- Holds a servo motor and the fixed bearings of a ball screw in line, inside a clean-room slide.
- Datum: screw axis and motor face; distances run from that face toward the carriage.
- Motor: 60 square, 50 pilot 3 long, four M5 on a 70 circle.
- Coupling: 30 diameter, from 19 to 52.
- Two bearings 12 x 28 x 8, from 66 to 82; their retainer takes four M3 on a 26 square. Their lock nut: 22 diameter, from 54 to 62.
- Base: plane 5.5 below the axis. M5 at x ±37.5, 9 before and behind the motor face; 5 mm pins at x ±37.5, level with it; the one at -37.5 is a diamond pin, relieved toward the other. Between them a trough 50 wide, floor 25.5 below the axis; from 19 in front of the motor face it is 62 wide, floor 30.5 below.
- The carriage runs over the bearings: 35 free between its guide blocks, whose undersides are 3.5 below the axis; ceiling 18 above it.
- Two M4-stud buffers, x ±17, 23.5 above the axis, faces at 14.
- Loads: 930 N screw thrust; 5 kN on the buffers together.
- 300 yearly.

Motor and bearings must share one axis, and a new motor must find it again, so both bores are in one piece of 6061-T6, milled from a block and located on the two pins.

The carriage decides the shape. The bearing tower is 33 wide, 1 mm clear of each guide block, and stops 1.5 mm under the ceiling. What is wider under the carriage stays below the blocks: a cradle 48 wide, its top 0.5 mm under them and its bottom 1 mm off the trough. A 33 mm bore hollows it round the coupling, with 1.5 mm all round and 8 mm of metal beneath. It is open above, so the coupling screws can be reached.

The bearings seat against a 3 mm lip; 930 N shears it at 930/(π × 28 × 3) = 3.5 MPa. The motor plate is 14 thick. The feet are 12 thick and run on beside the motor, which puts the pins level with its face.

The part in build123d (millimetres):

```python
"""Motor seat. Motor flange, coupling cradle and fixed bearing housing in one piece, on two feet.

x runs across, y along the screw toward the motor from the slide's middle, z up from the slide's underside.
The screw axis lies at z = 32.5, the motor face at y = 102.
"""

from functools import cache
from math import cos, radians, sin, tan
from build123d import *

PITCH = {3: 0.5, 4: 0.7, 5: 0.8, 6: 1, 16: 1.5}
CLEAR = {3: 3.4, 4: 4.5, 5: 5.5}
DRILL_POINT = 140
LEAD_IN = 0.3
BORE_LEAD_IN = 0.5
SLIP_D = 5.05
STROKE = 100
OVERTRAVEL = 20  # at each end, up to the buffers
MID_STROKE_Y = -52
AXIS_Z = 32.5  # screw and motor
LAST_Y = MID_STROKE_Y + STROKE / 2
SEAT_Z = 27
SADDLE_Y = (-61, 50)
MOTOR_Y = 102
MOTOR_W = 60
MOTOR_PILOT_D = 50
MOTOR_PCD = 70
MOTOR_HOLES = [(MOTOR_PCD / 2 * cos(radians(a)), AXIS_Z + MOTOR_PCD / 2 * sin(radians(a))) for a in (45, 135, 225, 315)]
FIXED_BEARING = (12, 28, 8)
FIXED_Y = 20
SHOULDER_Y = FIXED_Y + 2 * FIXED_BEARING[2]
RETAINER_PITCH = 26
RETAINER_HOLES = [(sx * RETAINER_PITCH / 2, sz * RETAINER_PITCH / 2) for sx in (1, -1) for sz in (1, -1)]
BUFFER_L = 20
BUFFER_THREAD = 7.5
BUFFER_Z = 56
DRIVE_BUFFERS = [(s * 17, BUFFER_Z) for s in (1, -1)]  # inside the motor's screws
DRIVE_STOP_Y = LAST_Y + OVERTRAVEL + SADDLE_Y[1] + BUFFER_L
TOWER_X, TOWER_Y, TOWER_BORE = 16.5, (FIXED_Y - 2, SHOULDER_Y + 3), 23
CRADLE_X, CRADLE_Z, CRADLE_D, CRADLE_R = 24, (8, 28.5), 33, 5.5
FOOT_X, FOOT_Z, FOOT_L, HEEL_X = 44, 39, 28, 30.5  # the feet run on beside the motor
PILOT_DEPTH, MOTOR_THREAD, RETAINER_THREAD = 3.5, 10.3, 7
SEAT_MID_Y, HEEL_Y = DRIVE_STOP_Y + FOOT_L / 2, DRIVE_STOP_Y + FOOT_L
SEAT_SCREW_X, SEAT_SCREW_PITCH = 37.5, 18
SEAT_SCREWS = [(sx * SEAT_SCREW_X, SEAT_MID_Y + sy * SEAT_SCREW_PITCH / 2) for sx in (1, -1) for sy in (1, -1)]
SEAT_DOWELS = [(s * SEAT_SCREW_X, SEAT_MID_Y) for s in (1, -1)]


def outline(corners, radius=0):
    """A face through corners (x, y) or (x, y, radius)."""
    with BuildSketch() as sketch:
        with BuildLine():
            Polyline([c[:2] for c in corners], close=True)
        make_face()
        for x, y, *given in corners:
            if r := given[0] if given else radius:
                fillet(sketch.vertices().sort_by_distance((x, y, 0))[0], r)
    return sketch.sketch


def both_sides(half):
    """The corners of the +x half, followed by their mirror images."""
    return [*half, *[(-x, *rest) for x, *rest in reversed(half)]]


def oblong(x0, y0, x1, y1, radius=0):
    return outline([(x0, y0), (x1, y0), (x1, y1), (x0, y1)], radius)


def across(y):
    """The cross-section plane at y; it faces -y."""
    return Plane.XZ.offset(-y)


def facing(point, direction):
    return Plane(origin=point, z_dir=direction).location


def on_top(points, z):
    return [Location((x, y, z)) for x, y in points]


def on_end(points, y, way):
    return [facing((x, y, z), (0, way, 0)) for x, z in points]


def turned(profile):
    """A body of revolution about z through points (radius, z)."""
    with BuildPart() as body:
        with BuildSketch(Plane.XZ):
            add(outline(profile))
        revolve(axis=Axis.Z)
    return body.part


def tap_drill(d):
    return round(d - PITCH[d], 2)


def point_length(d):
    return d / 2 / tan(radians(DRILL_POINT / 2))


def drilled_depth(d, thread):
    return thread + 2 * PITCH[d]


@cache
def tapped_hole(d, thread):
    """A blind thread at its major diameter, with the tap drill's run-out beneath it."""
    r, deep = tap_drill(d) / 2, drilled_depth(d, thread)
    return turned([(0, 0), (d / 2, 0), (d / 2, -thread), (r, -thread), (r, -deep), (0, -deep - point_length(2 * r))])


@cache
def plain_hole(d, depth, lead_in=0):
    mouth = [(d / 2 + lead_in, 0), (d / 2, -lead_in)] if lead_in else [(d / 2, 0)]
    return turned([(0, 0), *mouth, (d / 2, -depth), (0, -depth)])


def drill(hole, places):
    """Takes the hole out of the part that is being built, at each place."""
    with Locations(*places):
        add(hole, mode=Mode.SUBTRACT)


half = MOTOR_W / 2
with BuildPart() as seat:
    extrude(across(MOTOR_Y) * oblong(-half, AXIS_Z - half, half, AXIS_Z + half), MOTOR_Y - DRIVE_STOP_Y)
    feet = outline(both_sides([(FOOT_X, DRIVE_STOP_Y), (FOOT_X, HEEL_Y), (HEEL_X, HEEL_Y), (HEEL_X, MOTOR_Y)]))
    extrude(Plane.XY.offset(SEAT_Z) * feet, FOOT_Z - SEAT_Z)
    cradle = outline(both_sides([(CRADLE_X, TOWER_Y[0]), (CRADLE_X, DRIVE_STOP_Y, CRADLE_R), (half, DRIVE_STOP_Y), (half, MOTOR_Y)]))
    extrude(Plane.XY.offset(CRADLE_Z[0]) * cradle, CRADLE_Z[1] - CRADLE_Z[0])
    extrude(across(TOWER_Y[1]) * oblong(-TOWER_X, CRADLE_Z[1], TOWER_X, AXIS_Z + TOWER_X), TOWER_Y[1] - TOWER_Y[0])
    rear, front = on_end([(0, AXIS_Z)], MOTOR_Y, 1), on_end([(0, AXIS_Z)], TOWER_Y[0], -1)
    drill(plain_hole(MOTOR_PILOT_D, PILOT_DEPTH, BORE_LEAD_IN), rear)
    drill(plain_hole(CRADLE_D, MOTOR_Y - TOWER_Y[1]), rear)
    drill(plain_hole(FIXED_BEARING[1], SHOULDER_Y - TOWER_Y[0], BORE_LEAD_IN), front)
    drill(plain_hole(TOWER_BORE, TOWER_Y[1] - TOWER_Y[0]), front)
    drill(tapped_hole(5, MOTOR_THREAD), on_end(MOTOR_HOLES, MOTOR_Y, 1))
    drill(tapped_hole(3, RETAINER_THREAD), on_end([(x, AXIS_Z + z) for x, z in RETAINER_HOLES], TOWER_Y[0], -1))
    buffers = on_end(DRIVE_BUFFERS, MOTOR_Y, 1)
    drill(plain_hole(CLEAR[4], MOTOR_Y - DRIVE_STOP_Y - BUFFER_THREAD), buffers)
    drill(plain_hole(4, MOTOR_Y - DRIVE_STOP_Y), buffers)
    drill(plain_hole(CLEAR[5], FOOT_Z - SEAT_Z), on_top(SEAT_SCREWS, FOOT_Z))
    drill(plain_hole(SLIP_D, FOOT_Z - SEAT_Z, LEAD_IN), [facing((x, y, SEAT_Z), (0, 0, -1)) for x, y in SEAT_DOWELS])

result = seat.part
```
